We need the cover over the dust bin and water filler of a floor robot. Owners open it by hand after every run, with a finger in a notch that the body has at the cover's rear edge.

Heights are from the floor, x and y from the body's centre. The opening is 137.2 across with a ledge at z = 61. The surface round it is at z = 63 at the two sides of its front half, and at z = 65 in front of it and round its rear half. Below are four slots, 2.8 x 6.8, with their outer faces at x = ±55.1, y = -26 and 22; their lower edges are at z = 50. They pass through a tray at z = 58, which drains through the bin's pocket, and dams round them reach z = 59.5. The bin's top must be held down at z = 54.9 against 6 N from its gaskets. The bin's grips reach z = 60.4 at x = ±30, y = -21 to 17, and the filler plug reaches z = 60.6 at (-32, -48). Expect splashes. Volume is 100,000 a year.

The lid must lie flush with the lower surface, press the bin down and open many times without a tool. Moulded ABS suits it, because hooks can be part of the plate.

The plate is 136.4 mm across, 0.4 mm clear all round, and 2 mm thick, so it fills the step from the ledge to the lower surface, lies 2 mm below the higher one and clears the plug by 0.4 mm. Two ribs, 92 mm long, reach down 6.1 mm to the bin's top. They lie at y = -26 and 22, clear of the bin's grips. The lid has no seal: splashes that pass its gap drain from the tray, and the dams keep them out of the slots.

Four hooks, 6 mm wide, pass the slots. Each springs in by 0.7 mm over 11.7 mm: 1.5 x 1.5 x 0.7 / 11.7² is about 1.2% strain, which ABS stands repeatedly if the root is rounded. Sharp roots would about double the strain there, and the hooks would crack in use. So each hook's outer root, the side that is stretched, has a radius of 0.8 mm, about half its thickness; this ends at z = 60.2, above the dams. The barbs' upper faces slope at 45°, so they hold against the gaskets but let go when the rear edge is lifted. The barbs point outward, and two slides in the mould free them. The top also has a shallow 66 x 10 mm recess.

The part in OpenSCAD (millimetres):

```openscad
// Lid.

$fn = 96;

DRAFT = 1;
RIB_DRAFT = 0.6;
WALL = 2;
THIN = 1.6;
WING_Z = 63;
BLEND = 1.5;  // twice the radius along the recess's edge
LID_R = 68.2;
LEDGE_Z = WING_Z - WALL;
RECESS = [66, 10, 4];  // length, width, corner radius
RECESS_Y = -36.5;
RECESS_DEPTH = 0.8;
RECESS_DRAFT = 35;
HOOK_X = 55;
HOOK_YS = [-26, 22];
HOOK_W = 6;
CATCH_Z = 50;
BARB = 0.8;
HOOK_ROOT_R = 0.8;  // at the outer roots, which are stretched as the hooks spring in
LID_RIB_L = 92;
BIN_Z = 23.3;
BIN_H = 30;
BIN_TOP = BIN_Z + BIN_H + THIN;
LID_DRAFT = 2;
EDGE_R = 0.8;
eps = 0.01;

function lean(height, angle = DRAFT) = abs(height) * tan(angle);

function arc(centre, r, from, to, steps = 12) =
    [for (i = [0:steps])
        let (a = from + (to - from) * i / steps)
        centre + r * [cos(a), sin(a)]];

// A rib or pad that has this size at z0 and narrows on the way down to z1.
module slab(width, length, z0, z1, angle = DRAFT) {
    inset = 2 * lean(z1 - z0, angle);
    translate([0, 0, z0])
        mirror([0, 0, 1])
            linear_extrude(height = z0 - z1, scale = [1 - inset / width, 1 - inset / length])
                square([width, length], center = true);
}

// The round plate, with its upper edge rounded.
module plate() {
    top_r = LID_R - lean(WALL, LID_DRAFT);
    centre = [top_r + lean(EDGE_R, LID_DRAFT) - EDGE_R / cos(LID_DRAFT), WING_Z - EDGE_R];
    rotate_extrude($fn = 360)
        polygon(concat(
            [[0, LEDGE_Z], [LID_R, LEDGE_Z]],
            arc(centre, EDGE_R, LID_DRAFT, 90),
            [[0, WING_Z]]
        ));
}

// The recess's outline, grown by level[0], at height level[1].
module recess_level(level) {
    corner = RECESS[2];
    translate([0, 0, level[1]])
        linear_extrude(height = eps)
            offset(r = corner + level[0])
                square([RECESS[0] - 2 * corner, RECESS[1] - 2 * corner], center = true);
}

// Sloping walls that flare into the blend along the upper edge.
module recess() {
    r = BLEND / 2;
    levels = concat(
        [[-lean(RECESS_DEPTH, RECESS_DRAFT), WING_Z - RECESS_DEPTH]],
        arc([r * tan((90 - RECESS_DRAFT) / 2), WING_Z - r], r, 180 - RECESS_DRAFT, 90)
    );
    for (i = [0:len(levels) - 2])
        hull() {
            recess_level(levels[i]);
            recess_level(levels[i + 1]);
        }
}

ramp = CATCH_Z + 0.13;  // at 45 degrees: the four hooks hold about 30 N, and let go when the lid is lifted at the notch
hook = concat(
    [[HOOK_ROOT_R + 0.2, LEDGE_Z + 0.5], [HOOK_ROOT_R + 0.2, LEDGE_Z]],
    arc([HOOK_ROOT_R, LEDGE_Z - HOOK_ROOT_R], HOOK_ROOT_R, 90, 180),
    [
        [0, ramp],
        [BARB, ramp - BARB],
        [BARB, CATCH_Z - 1],
        [-0.2, CATCH_Z - 3],
        [-1.2, CATCH_Z - 3],
        [-1.5, LEDGE_Z + 0.5]
    ]
);

module arm() {
    intersection() {
        rotate([90, 0, 0])
            linear_extrude(height = HOOK_W, center = true)
                polygon(hook);
        slab(10, HOOK_W, LEDGE_Z + 1, CATCH_Z - 4);
    }
}

module lid() {
    difference() {
        plate();
        translate([0, RECESS_Y, 0])
            recess();
    }
    for (y = HOOK_YS) {
        // ribs in line with the hooks; they press the bin on its gaskets
        translate([0, y, 0])
            slab(LID_RIB_L, 1.35, LEDGE_Z + eps, BIN_TOP, RIB_DRAFT);
        for (side = [-1, 1])
            translate([side * HOOK_X, y, 0])
                rotate([0, 0, side < 0 ? 180 : 0])
                    arm();
    }
}

lid();
```
